The elbow motor of a robot arm drives its gear through a toothed belt that runs upward. Please design what the motor mounts on: it has to hold the motor square to a cast wall, and let a fitter tension the belt by moving it 2 mm up or down from the middle.

All positions are from the motor's axis at mid-travel. The motor has a 60 mm square flange, a pilot of 50 × 2.5 mm, and four M4 × 12 screws on a 70 mm circle at 45°; these come from the motor's side through its 7 mm flange. The wall has a window 63 mm wide and 66 high for the motor's body, and four M4 threads at ±12 mm across and ±38 mm up. The faced floor round them is 64 mm wide and 94 high.

At peak torque the belt pulls with 200 N, its middle 23 mm out from the wall. The place is dry and closed. 300 a year.

A flat plate does it all: the motor hangs on its back and reaches through the window, and the plate slides on the faced floor. It is 60 × 88 mm, so with 2 mm of travel each way it takes up 92 of the floor's 94 mm.

The motor's screws leave 5 mm beyond its flange, so a plate 6 mm thick, tapped right through, takes them without letting them stand out toward the belt. The pilot sits in a through bore of 50.03 mm.

Four upright slots, 4.5 mm wide with 4 mm between their end centres, line up with the wall's threads. The screws lie above and below the motor, in line with the belt's pull, and clamp the plate once the belt is tight.

Outline and slots are laser-cut from 6061, which needs no tool. Only the bore and threads, which need accuracy, are machined; then the plate is anodised.

The part in build123d (millimetres):

```python
"""J3 motor plate.

It is drawn lying flat: the origin is on the motor's axis, in the face that meets wall and motor; y is up, and z points to the belt.
"""

import math
from typing import NamedTuple
from build123d import *

J2_X, J2_Z = 30, 425  # J2 in front of J1, and above the floor
ARM_L = 420  # J2 to J3
STOCK = 2
LEAD = 0.5  # lead-in chamfer of bores and spigots
FIT = 0.03
METRIC = {3: (0.5, 3.4, 5.5, 6), 4: (0.7, 4.5, 7, 8), 5: (0.8, 5.5, 8.5, 10), 6: (1, 6.6, 10, 11), 8: (1.25, 9, 13, 15), 10: (1.5, 11, 16, 18)}
FINE_PITCH = 1.5  # of threads whose size METRIC doesn't list
J3_MOTOR_X, J3_WEB_Y, J3_WEB_T = -11, 45, 9
J3_PLATE_T = 6
BELT_TAKE_UP = 4
J3_PLATE, J3_SLOTS_AT = (-30, 30, -44, 44), [(u, v) for u in (-12, 12) for v in (-38, 38)]
PLATE_CORNER_R = 4


class Motor(NamedTuple):
    """AC servo motor with brake and encoder. Its flange face is z = 0, and its shaft points up."""
    watts: int
    torque: float
    amps: float
    grams: int
    frame: float
    length: float
    flange_t: float
    pilot: float
    pcd: float
    screw: int
    shaft: float
    reach: float
    key: tuple  # width and length


class Belt(NamedTuple):
    """Round-tooth belt; teeth are those of the motor's pulley."""
    pitch: int
    width: float
    teeth: int
    span: float
    ratio: float = 1

    @property
    def driven(self):
        """The same belt, with the teeth of the gear's pulley."""
        return self._replace(teeth=round(self.teeth * self.ratio))

    @property
    def spread(self):
        """The angle between a straight run and the line of centres, in radians."""
        return math.asin((self.driven.r - self.r) / self.span)

    @property
    def length(self):
        return 2 * self.span * math.cos(self.spread) + (math.pi - 2 * self.spread) * self.r + (math.pi + 2 * self.spread) * self.driven.r

    @property
    def r(self):
        return self.teeth * self.pitch / (2 * math.pi)

    @property
    def outside(self):
        return round(2 * (self.r - TOOTH[self.pitch].land), 2)

    @property
    def flange(self):
        return math.ceil(2 * self.r + 3.5)


class Tooth(NamedTuple):
    back: float
    land: float
    flank: list  # of a belt's tooth, from its tip to the end of its root fillet: half width and height
    groove: tuple  # in a pulley: depth, radius of the bottom and of the tips


TOOTH = {5: Tooth(1.17, 0.57, [(0.34, 2.02), (0.96, 1.71), (1.38, 1.13), (1.49, 0.46), (1.6, 0.13), (1.92, 0)], (2.16, 1.56, 0.48)),
         3: Tooth(0.8, 0.38, [(0.2, 1.2), (0.56, 1.02), (0.8, 0.69), (0.88, 0.27), (0.96, 0.08), (1.14, 0)], (1.28, 0.91, 0.3))}
MOTOR_400 = Motor(400, 1.27, 2.8, 1500, 60, 118, 7, 50, 70, 4, 14, 30, (5, 20))
J3_BELT = Belt(5, 9, 24, 179.75, 1.5)
J3_MOTOR_Z = ARM_L - math.sqrt(J3_BELT.span ** 2 - J3_MOTOR_X ** 2)
SUB = Mode.SUBTRACT
X = Vector(1, 0, 0)
Y = Vector(0, 1, 0)
OVER = Rot(180, 0, 0)


def polar(r, angle, centre=(0, 0)):
    return centre[0] + r * math.cos(math.radians(angle)), centre[1] + r * math.sin(math.radians(angle))


def circle_of(pcd, count, start=0):
    return [polar(pcd / 2, start + 360 * k / count) for k in range(count)]


def spot(frame, point, up, x=None):
    """A place in a link's frame, with its z along up."""
    return frame * Plane(point, x_dir=x or (Y if abs(up.X) > 0.9 else X), z_dir=up).location


def on_face(place, points, z=0, over=False):
    """Places on a face of a unit; over turns them to look out of its underside."""
    return [place * Pos(u, v, z) * (OVER if over else Pos()) for u, v in points]


BASE = Rot(0, 0, -90)
ARM = BASE * Pos(J2_X, 0, J2_Z)
J3_PLATE_AT = spot(ARM, (J3_MOTOR_X, -J3_WEB_Y, J3_MOTOR_Z), -Y)
J3_MOTOR_AT = J3_PLATE_AT * Rot(0, 0, 180)


class Screws(NamedTuple):
    """A set of ISO 4762 screws. Each foot lies in the mouth of a thread, with its z toward the head."""
    size: int
    length: float
    grip: float
    feet: list
    through: float = 0  # thickness of a wall that is tapped right through
    button: bool = False  # ISO 7380

    @property
    def pitch(self):
        return METRIC[self.size][0] if self.size in METRIC else FINE_PITCH

    @property
    def thread(self):
        return math.ceil(2 * (self.through + 2 * self.pitch if self.through else self.length - self.grip + 1.6 * self.pitch)) / 2

    @property
    def drilled(self):
        return self.thread + math.ceil(4 * self.pitch) / 2

    @property
    def seats(self):
        return [foot * Pos(0, 0, self.grip) for foot in self.feet]


def motor_screws(motor, place, length, through=0):
    return Screws(motor.screw, length, motor.flange_t, on_face(place, circle_of(motor.pcd, 4, 45), over=True), through)


J3_MOTOR_SCREWS = motor_screws(MOTOR_400, J3_MOTOR_AT, 12, J3_PLATE_T)
J3_PLATE_SCREWS = Screws(4, 14, J3_PLATE_T, on_face(J3_PLATE_AT, J3_SLOTS_AT), J3_WEB_T)


def level(z):
    return Plane.XY.offset(z)


def patch(u0, u1, v0, v1, r=0):
    """A rectangle between these bounds, with corners of radius r."""
    with BuildSketch() as sketch:
        with Locations(((u0 + u1) / 2, (v0 + v1) / 2)):
            RectangleRounded(abs(u1 - u0), abs(v1 - v0), r) if r else Rectangle(abs(u1 - u0), abs(v1 - v0))
    return sketch.sketch


def polygon(points, r=0):
    with BuildSketch() as sketch:
        with BuildLine():
            Polyline(*points, close=True)
        make_face()
        if r:
            fillet(sketch.vertices(), r)
    return sketch.sketch


def along_z(sketch, z0, z1, mode=Mode.ADD):
    return extrude(level(z0) * sketch, z1 - z0, dir=(0, 0, 1), mode=mode)


def seen_from(frame, places):
    back = frame.inverse()
    return [back * place for place in places]


def revolved(*sections, less=()):
    """Sections in r and z, swung about z."""
    with BuildPart() as body:
        with BuildSketch(Plane.XZ):
            add(sections)
            for section in less:
                add(section, mode=SUB)
        revolve(axis=Axis.Z)
    return body.part


def rings(*rows):
    """Sections of rings: rows of inner diameter, outer diameter, from z, to z."""
    return [patch(d0 / 2, d1 / 2, z0, z1) for d0, d1, z0, z1 in rows]


def stepped_holes(frame, *patterns):
    """Each pattern is its places, and rows of diameter, from z, to z; frame is where the piece lies."""
    forms = [(places, revolved(*rings(*[(0, *row) for row in rows]))) for places, rows in patterns]
    add([place * form for places, form in forms for place in seen_from(frame, places)], mode=SUB)


def tapped(frame, *sets):
    stepped_holes(frame, *[(s.feet, [(s.size, -s.thread, 0.1), (s.size - s.pitch, -s.drilled, 0)]) for s in sets])


def seat(frame, place, d, depth, above=STOCK):
    """A bore with a lead-in, down from a place."""
    r = d / 2
    form = revolved(polygon([(0, -depth), (r, -depth), (r, -LEAD), (r + LEAD, 0), (r + LEAD, above), (0, above)]))
    add(seen_from(frame, [place])[0] * form, mode=SUB)


def motor_plate_outline(outline, screws, place, way):
    """A motor's plate, with slots along the belt for the screws that hold it."""
    with BuildSketch() as sketch:
        add(outline)
        with Locations(*[(p.position.X, p.position.Y) for p in seen_from(place, screws.feet)]):
            SlotCenterToCenter(BELT_TAKE_UP, METRIC[screws.size][1], rotation=way, mode=SUB)
    return sketch.sketch


def j3_plate_outline():
    return motor_plate_outline(patch(*J3_PLATE, PLATE_CORNER_R), J3_PLATE_SCREWS, J3_PLATE_AT, 90)


def motor_plate(outline, thickness, motor, place, *screws):
    with BuildPart() as plate:
        along_z(outline, 0, thickness)
        seat(Pos(), OVER, motor.pilot + FIT, thickness + 1)
        tapped(place, *screws)
    return plate.part


result = motor_plate(j3_plate_outline(), J3_PLATE_T, MOTOR_400, J3_PLATE_AT, J3_MOTOR_SCREWS)
```
